Each end of a welding carriage has a sprung plunger that meets a stop block and works a switch inside. Please design the piece that guides the plunger and keeps it in.

Datum is the carriage's flat end face, on the plunger's axis. The face has two M4 threads, 15 mm to either side, and a small hole for the plunger's stem.

The plunger is a 9 mm brass rod (8.95 mm) with a collar 12 mm across and 3 mm long. At rest the collar's outer face stands 16 mm from the end face. It moves in by 2 mm, then lands on the end face. A spring 10.5 mm across sits behind the collar and pushes with about 6 N. The tip stands 43 mm out.

The drive can push with 187 N, but that goes straight into the end face. Expect grit and knocks from the side. Two per carriage, 600 a year.

The hard push bypasses this piece, so it only has to guide, hold back 6 N and survive knocks. I mill it from 6061.

A flange of 40 x 20 x 5 mm takes the two M4 screws in 4.5 mm holes. From it stands a round nose, 18 mm across, 22 mm from the end face in all. The bore is 12.5 mm wide and 16 mm deep from the back, so its floor is the stop for the collar at rest. It leaves a wall of 2.75 mm and clears collar and spring.

The last 6 mm are reamed to 9 mm, which gives the rod about 0.05 mm of play and leaves little room for grit. Everything goes in from the back: spring and plunger are laid in place, and the housing closes over them. Two screws open it for cleaning.

CAD program (FreeCAD, mm):

```python
"""Plunger housing."""

import FreeCAD as App
import Part
from FreeCAD import Vector

Z = Vector(0, 0, 1)
CLEAR = {3: 3.4, 4: 4.5, 5: 5.5, 6: 6.6, 8: 9.0}  # ISO 273 medium
LEAD_IN = 0.4
PLUNGER_D = 9
NOSE_FLANGE, NOSE_D, NOSE_L, NOSE_SCREWS = (40, 20, 5), 18, 22, 15
NOSE_BORE = 12.5
NOSE_DEPTH = 16


def panel(u0, u1, v0, v1, r, thickness):
    box = Part.makeBox(u1 - u0, v1 - v0, thickness, Vector(u0, v0, 0))
    corners = [
        e for e in box.Edges
        if e.BoundBox.XLength < 1e-3 and e.BoundBox.YLength < 1e-3
    ]
    return box.makeFillet(r, corners)


def rod(d, z0, z1, x=0):
    return Part.makeCylinder(d / 2, z1 - z0, Vector(x, 0, z0))


def reamed(body, d, depth, mouth, direction):
    """An H7 hole with a lead-in; a blind one has a flat floor."""
    hole = Part.makeCylinder(d / 2, depth, mouth, direction)
    lead_in = Part.makeCone(d / 2 + LEAD_IN, d / 2, LEAD_IN, mouth, direction)
    return body.cut(hole).cut(lead_in)


w, h, t = NOSE_FLANGE
housing = panel(-w / 2, w / 2, -h / 2, h / 2, 2, t)
housing = housing.fuse(rod(NOSE_D, t, NOSE_L)).removeSplitter()
housing = housing.cut(rod(NOSE_BORE, 0, NOSE_DEPTH))
housing = reamed(housing, PLUNGER_D, NOSE_L - NOSE_DEPTH, Vector(0, 0, NOSE_DEPTH), Z)
for x in (-NOSE_SCREWS, NOSE_SCREWS):
    housing = housing.cut(rod(CLEAR[4], 0, t, x))

result = housing.removeSplitter()
Part.show(result)
```
